The hollow lower arm of a painting robot has a round service opening, through which a fitter reaches a cable clamp. Its cover needs a seal.
- Cover: flat aluminium, 150 mm across and 3 mm thick.
- Arm: a milled aluminium land round an opening of 116 mm.
- Eight M4 screws on a 134 mm circle, the first 22.5° from the arm's cross line.
- Clean air inside at 3 kPa, never over 8 kPa; hydrocarbon solvent vapour and overspray outside.
- The arm swings at up to 180°/s.
- One a robot, 400 robots a year.

A thin cover sets the limit here: 3 mm of aluminium bows if the rubber under it is hard to squeeze. So the gasket is flat 2 mm FKM sheet, taken down by only 0.4 mm, and the screws lie 51 mm apart. FKM also withstands the booth's solvent.

The ring is 149 mm outside, 0.5 mm inside the cover's edge all round, and 116 mm inside to match the opening. That is a strip of 16.5 mm. Its 5 mm holes leave play round the M4 screws and keep 5 mm of rubber outside them and 6.5 mm inside.

A ring cut whole on a steel-rule die has no joint, where a strip laid round the land would have one that could leak.

The model, in CadQuery:

```python
"""Round gasket."""

import cadquery as cq

GASKET_SHEET = 2
HATCH = (150, 116, 134, 8)

outside, opening, screw_circle, screw_count = HATCH
m = 4

result = (
    cq.Workplane("XY")
    .circle(outside / 2 - 0.5)
    .circle(opening / 2)
    .extrude(GASKET_SHEET)
    .cut(
        cq.Workplane("XY")
        .polarArray(screw_circle / 2, 180 / screw_count, 360, screw_count)
        .circle((m + 1) / 2)
        .extrude(GASKET_SHEET)
    )
)
```
